This part links the piston of a 63 mm air cylinder to the rod end of a clamp's toggle. The datum is the rod end's rear face.

Ahead of the datum:
- M12 × 1.25, tapped 19.5 mm deep, then a 10.8 mm hole to 28.5 mm.
- A 4 mm locking pin crosses at 22 mm, its axis 5.6 mm beside the rod's. It must go in at whatever angle the thread comes tight.

Behind the datum:
- A loose cushion sleeve, 12.1 mm bore and 30 mm long, starts at 138.15 mm. It must be gripped between this part and the piston.
- Next comes the piston, 28 mm long and tapped M12 × 1.25, then a lock nut with 19 mm of the same thread. An O-ring in the piston's front 2.7 mm seals on this part, which must be plain there.

Between them the part slides 70 mm in a 16 mm bronze bush and a polyurethane lip seal, which goes on from the piston end. The rod end runs on rollers in tracks, which take the toggle's side force. Loads are 1.87 kN push and 1.75 kN pull. 2,000 a year.

Side loads are absent, so the bush sets the diameter: 15.95 mm, ground and hard chromed for the seal. C45 is plenty, as the weakest loaded section, a 10 mm relief, sees 1.75 kN / 78.5 mm² = 22 MPa from the pull.

The front shoulder seats on the rod end, with M12 × 1.25 beyond a 3 mm relief. The nose runs on to 27 mm. Round it goes a groove 4.2 mm wide and 7 mm at the root, centred at 22 mm. The pin passes through this groove beside the core, so the rod's angle does not matter, yet the rod cannot unscrew.

At the back a step at 138.15 mm bears on the sleeve. Behind it the rod is 12 mm for 74 mm: through sleeve and piston, and 16 mm into the lock nut. Only the rearmost 40 mm is threaded, M12 × 1.25, which leaves the piston's O-ring a plain seat. A 2 mm cone from 14.75 mm up to full diameter lets the seal slide on uncut.

The whole length is 239.15 mm, turned from bar.

CAD program (build123d, mm):

```python
"""Piston rod. Its rear end, in the lock nut, lies at z = 0 and +Z points to the rod end, whose rear face (the datum) is at z = ROD_SHOULDER, 212.15."""

from build123d import *

M12_FINE = (12, 1.25, 10.8)
LEAD_IN = 0.5
SHAFT_X = 128
CRANK = 31.75
OVER_CENTRE, STROKE = 0.4, 70  # the rollers land on the ends of their tracks just past dead centre, where the toggle locks
SLIDER_X = SHAFT_X + CRANK + OVER_CENTRE
ROD_END_LEN = 48
LOCK_PIN_D = 4
LOCK_PIN_IN = 22
LOCK_GROOVE_D = 7
LOCK_GROOVE_W = LOCK_PIN_D + 0.2
FRONT_LEN = 46
TUBE_LEN = 116
SPIGOT_LEN = 8
ROD_NOMINAL = 16
ROD_D = ROD_NOMINAL - 0.05
PISTON_GAP = 2  # to the front block, clamp closed: the cylinder's lengths have no say in the toggle's lock
PISTON_LEN = TUBE_LEN - 2 * SPIGOT_LEN - STROKE - PISTON_GAP
SLEEVE_LEN = 30
ROD_THREAD, ROD_NOSE, ROD_IN_SLEEVE, ROD_RELIEF_D, ROD_RELIEF_W = 17, 27, 16, 10, 3
ROD_LEAD = (1.2, 2)
PISTON_X = -FRONT_LEN - SPIGOT_LEN - PISTON_GAP - PISTON_LEN
ROD_X = PISTON_X - ROD_IN_SLEEVE
ROD_STEP = ROD_IN_SLEEVE + PISTON_LEN + SLEEVE_LEN
ROD_SHOULDER = SLIDER_X - ROD_END_LEN - ROD_X


def half_section(points):
    """The sketch of a turned piece, from (diameter, z) corners."""
    with BuildSketch(Plane.XZ) as section:
        with BuildLine():
            Polyline([(d / 2, z) for d, z in points], close=True)
        make_face()
    return section.sketch


thread, nose, groove = M12_FINE[0], ROD_RELIEF_D, LOCK_PIN_IN - LOCK_GROOVE_W / 2
front = [(ROD_D, 0), (nose, 0), (nose, ROD_RELIEF_W), (thread, ROD_RELIEF_W), (thread, ROD_THREAD - 1), (nose, ROD_THREAD),
         (nose, groove), (LOCK_GROOVE_D, groove), (LOCK_GROOVE_D, groove + LOCK_GROOVE_W), (nose, groove + LOCK_GROOVE_W),
         (nose, ROD_NOSE - LEAD_IN), (nose - 2 * LEAD_IN, ROD_NOSE), (0, ROD_NOSE)]
with BuildPart() as rod:
    revolve(half_section([(0, 0), (thread - 2, 0), (thread, 1), (thread, ROD_STEP), (ROD_D - ROD_LEAD[0], ROD_STEP), (ROD_D, ROD_STEP + ROD_LEAD[1]),
                          *[(d, ROD_SHOULDER + z) for d, z in front]]), Axis.Z)

result = rod.part
```
